This part leads hot and cold water at 65 °C and 10 bar to a basin mixer's two valves and the mix to its spout; 20,000 a year. From the basin's top on the column's axis, it stands on a 6 mm ring of 32.7 mm bore over a 33 to 35 mm hole, with M10 x 1 hoses at (±8, -3) and an M8 stud (2 kN) at (0, 10.5) entering at z 14. The G1/2 valves lean 55° sideways from z 25, with 29 mm shrouds landing 45 mm along, an 18 x 2 neck O-ring, outlets 10.5 to 14.5 mm and a seat 23 mm below that face; a 40 mm M32 x 1.5 collar lands at z 88, over a 30 mm thrust ring at z 74.5 with 5.2 mm keys at y ±12.3, which carries the 24.9 mm spout journal to z 60.

Two inlets must stay apart until the valves have metered them, inside one piece with leaning arms. Brass CC754S, gravity die cast round a sand core, gives that shape without cutting away a block; it is then machined, polished and chromed.

The core forms a 33 mm chamber, a 22.5 mm ring space round each valve and a throat between them. Walls are 3.5 mm in the 40 mm column and 3.25 mm in the 29 mm arms. The inlets are 9 mm drillings in solid brass, about 6 mm from the chamber, and the hose ports meet them from below.

A 32.5 mm foot passes through the ring and 2 mm into the basin hole, so it centres the tap. The spout's bore is 25 mm. Its counterbore is 26 mm, which leaves the thrust ring a 2 mm ledge, and a cone below it leads the O-rings in. Two 5.6 mm notches take the keys.

CAD program (CadQuery, mm):

```python
"""Body."""

import cadquery as cq
from math import radians, tan

COLUMN_D = 40
COLUMN_TOP = 88
BASE_H = 6
ARM_D, ARM_L, ARM_Z, LEAN, BLEND_R = 29, 45, 25, 55, 2.5
EDGE = 0.4
CHAMBER_D, CHAMBER_APEX, CHAMBER_ROOF, CORE_NECK_D = 33, 38, 58, 22
RING_D, RING_ALONG, CORE_ARM_D = 22.5, (24, 35), 16
THROAT_W, THROAT_H, THROAT_L, THROAT_ALONG = 12, 7, 20, 28
RECESS_D, RECESS_Z, CAST_DRAFT, CAST_R = 30, 14, 3, 1.5
FOOT_D, FOOT_Z, FOOT_LEAD = 32.5, -2, 0.5
PORTS = [(-8, -3), (8, -3)]
PORT_D, PORT_PITCH, PORT_TAP_L, PORT_L = 10, 1, 10, 17
PORT_SEAL_D, PORT_SEAL_L = 10.5, 2.4
INLET_D, INLET_L = 9, 36
STUD_AT = (0, 10.5)
STUD_D = 8
STUD_DRILL = 6.8
STUD_TAP_L = 14
STUD_HOLE_L = 17
TUBE_D = 25
NUT_D = 32
NUT_PITCH = 1.5
NUT_TAP_L = 11
STEP_Z = 74.5
STEP_CHAMFER = 0.5
BORE_Z = 58
NOTCH_D = 5.6
NOTCH_AT = 12.3
NOTCH_Z = 73
G_D = 20.955
G_DRILL = 19
NECK_L = 3
NECK_SEAL_D = 21.2
SEAT_Z = -23
SEAL_H = 3.8
SEAL_SQUEEZE = 0.8
FIXED_T = 2.5
MOVING_T = 3
FIXED_Z = SEAT_Z + SEAL_H - SEAL_SQUEEZE
MOVING_Z = FIXED_Z + FIXED_T
WINDOW_Z = MOVING_Z + MOVING_T
AXES = [cq.Location((0, 0, ARM_Z), (0, 1, 0), side * LEAN) for side in (-1, 1)]
ARMS = [axis * cq.Location((0, 0, ARM_L)) for axis in AXES]


def turned(*steps):
    """A round solid along z, from the (diameter, z) steps of its profile."""
    points = [(d / 2, z) for d, z in steps]
    return cq.Workplane("XZ").polyline(points).close().revolve(360, (0, 0, 0), (0, 1, 0))


def point(d, angle=140):
    """The length of the drill's point."""
    return d / 2 / tan(radians(angle / 2))


def make_body_outside():
    """Column and arms, blended."""
    body = cq.Workplane("XY", origin=(0, 0, FOOT_Z)).circle(COLUMN_D / 2).extrude(COLUMN_TOP - FOOT_Z)
    for axis in AXES:
        body = body.union(cq.Workplane(cq.Plane(axis)).circle(ARM_D / 2).extrude(ARM_L))
    return body.edges().filter(lambda e: e.geomType() == "BSPLINE").fillet(BLEND_R)


def make_waterway(prints=0):
    """What the sand core leaves: the mixing chamber, a ring space round each valve and a throat between them"""
    r, neck, slope = CHAMBER_D / 2, CORE_NECK_D / 2, tan(radians(90 - LEAN))
    (low, high), dome = RING_ALONG, RING_D / 2 * tan(radians(CAST_DRAFT))
    section = (
        cq.Sketch()
        .polygon([
            (0, low - dome), (RING_D / 2, low), (RING_D / 2, high), (CORE_ARM_D / 2, high + CAST_R),
            (CORE_ARM_D / 2, ARM_L + prints), (0, ARM_L + prints + dome), (0, low - dome),
        ])
        .vertices(">X")
        .fillet(CAST_R)
    )
    throat = (
        cq.Workplane("YZ")
        .center(0, THROAT_ALONG)
        .ellipse(THROAT_W / 2, THROAT_H / 2)
        .extrude(THROAT_L)
    )
    arm = cq.Workplane("XZ").placeSketch(section).revolve(360, (0, 0, 0), (0, 1, 0)).union(throat)

    section = (
        cq.Sketch()
        .polygon([
            (0, CHAMBER_APEX), (r, CHAMBER_APEX + r * slope), (r, CHAMBER_ROOF), (neck, CHAMBER_ROOF + (r - neck) * slope),
            (neck, COLUMN_TOP + prints), (0, COLUMN_TOP + prints + dome), (0, CHAMBER_APEX),
        ])
        .vertices(">X")
        .fillet(2 * CAST_R)
    )
    core = cq.Workplane("XZ").placeSketch(section).revolve(360, (0, 0, 0), (0, 1, 0))
    for place in (AXES[0], AXES[1] * cq.Location((0, 0, 0), (0, 0, 1), 180)):
        core = core.union(cq.Workplane(obj=arm.val().moved(place)))
    return core


outside, waterway = make_body_outside(), make_waterway()
body = outside.cut(waterway)

# The foot, and its recess for the hose ends
foot = cq.Workplane("XY", origin=(0, 0, FOOT_Z))
body = (
    body.cut(foot.circle(FOOT_D).circle(FOOT_D / 2).extrude(BASE_H - FOOT_Z))
    .faces("<Z").edges().chamfer(FOOT_LEAD)
    .cut(foot.circle(RECESS_D / 2).extrude(RECESS_Z - FOOT_Z))
)

# Collar thread, step and swivel bore; the O-rings pass the notches for the split ring freely and meet a lead-in
collar = turned(
    (0, BORE_Z),
    (TUBE_D, BORE_Z),
    (TUBE_D, NOTCH_Z - STEP_CHAMFER),
    (TUBE_D + 2 * STEP_CHAMFER, NOTCH_Z),
    (TUBE_D + 2 * STEP_CHAMFER, STEP_Z),
    (NUT_D - NUT_PITCH, STEP_Z),
    (NUT_D - NUT_PITCH, COLUMN_TOP - NUT_TAP_L),
    (NUT_D, COLUMN_TOP - NUT_TAP_L),
    (NUT_D, COLUMN_TOP),
    (0, COLUMN_TOP),
)
notches = (
    cq.Workplane("XY", origin=(0, 0, NOTCH_Z))
    .pushPoints([(0, -NOTCH_AT), (0, NOTCH_AT)])
    .circle(NOTCH_D / 2)
    .extrude(STEP_Z - NOTCH_Z)
)
body = body.cut(collar).cut(notches)

# G1/2 valve bores, seats and inlets
valve = turned(
    (0, 0),
    (NECK_SEAL_D + 2 * EDGE, 0),
    (NECK_SEAL_D, -EDGE),
    (NECK_SEAL_D, -NECK_L),
    (G_D, -NECK_L),
    (G_D, WINDOW_Z),
    (G_DRILL, WINDOW_Z),
    (G_DRILL, SEAT_Z),
    (INLET_D, SEAT_Z),
    (INLET_D, -INLET_L),
    (0, -INLET_L - point(INLET_D)),
)
for place in ARMS:
    body = body.cut(cq.Workplane(obj=valve.val().moved(place)))

# Hose ports, which meet the inlets, and the stud's hole
port = turned(
    (0, 0),
    (PORT_SEAL_D + 2 * EDGE, 0),
    (PORT_SEAL_D, EDGE),
    (PORT_SEAL_D, PORT_SEAL_L),
    (PORT_D, PORT_SEAL_L),
    (PORT_D, PORT_TAP_L),
    (PORT_D - PORT_PITCH, PORT_TAP_L),
    (PORT_D - PORT_PITCH, PORT_L),
    (0, PORT_L + point(PORT_D - PORT_PITCH)),
)
for x, y in PORTS:
    body = body.cut(port.translate((x, y, RECESS_Z)))
stud = turned(
    (0, 0),
    (STUD_D, 0),
    (STUD_D, STUD_TAP_L),
    (STUD_DRILL, STUD_TAP_L),
    (STUD_DRILL, STUD_HOLE_L),
    (0, STUD_HOLE_L + point(STUD_DRILL)),
)
body = body.cut(stud.translate((*STUD_AT, RECESS_Z)))

result = body
```
